We need a post for the chassis of an indoor delivery robot, two to a robot, 3,000 a year.

It stands on the base plate, which is 4 mm thick, and carries an upper plate whose underside is 128 mm higher. One M8 x 20 screw comes up through the base plate. Another comes down through 10 mm of stacked sheet. Both plates have 9 mm holes on the post's axis.

The tower above weighs about 45 kg with its goods. Take the worst case as all of it rocking onto one post with a threefold jolt, about 1,300 N. The post is hidden inside the base, in dry rooms that are sometimes mopped.

A plain round bar between two screws is enough, so I turn it from free-cutting steel and zinc-plate it against damp. It is 16 mm in diameter and 128 mm long, faced square at both ends, as those faces set the upper plate level.

The diameter comes from the seat. Outside the 9 mm hole and inside the 0.5 mm chamfer there is a ring of 113 mm², so 1,300 N presses with 12 MPa.

Both ends are alike, so it cannot go in upside down. Each is drilled 24 mm and threaded M8 for 19 mm. The lower screw enters 16 mm and the upper one 10 mm, and neither reaches the end of its thread.

The model, in CadQuery:

```python
"""Base post."""

import cadquery as cq

PITCH = {3: 0.5, 4: 0.7, 5: 0.8, 6: 1, 8: 1.25}
PLATE_Z = 36
PLATE_T = 4
PLATE_TOP = PLATE_Z + PLATE_T
BRIDGE_Z = 168
POST_D = 16

END_THREAD = {5: (14, 18), 8: (19, 24)}  # depth of thread and of the drilled hole
END_CHAMFER = 0.5
d = POST_D
length = BRIDGE_Z - PLATE_TOP
thread = 8

deep, drilled = END_THREAD[thread]
part = cq.Workplane("XY").circle(d / 2).extrude(length).edges("%CIRCLE").chamfer(END_CHAMFER)
for end in ("<Z", ">Z"):
    part = part.faces(end).workplane().hole(thread, deep)
    part = part.faces(end).workplane().hole(thread - PITCH[thread], drilled)

result = part
```
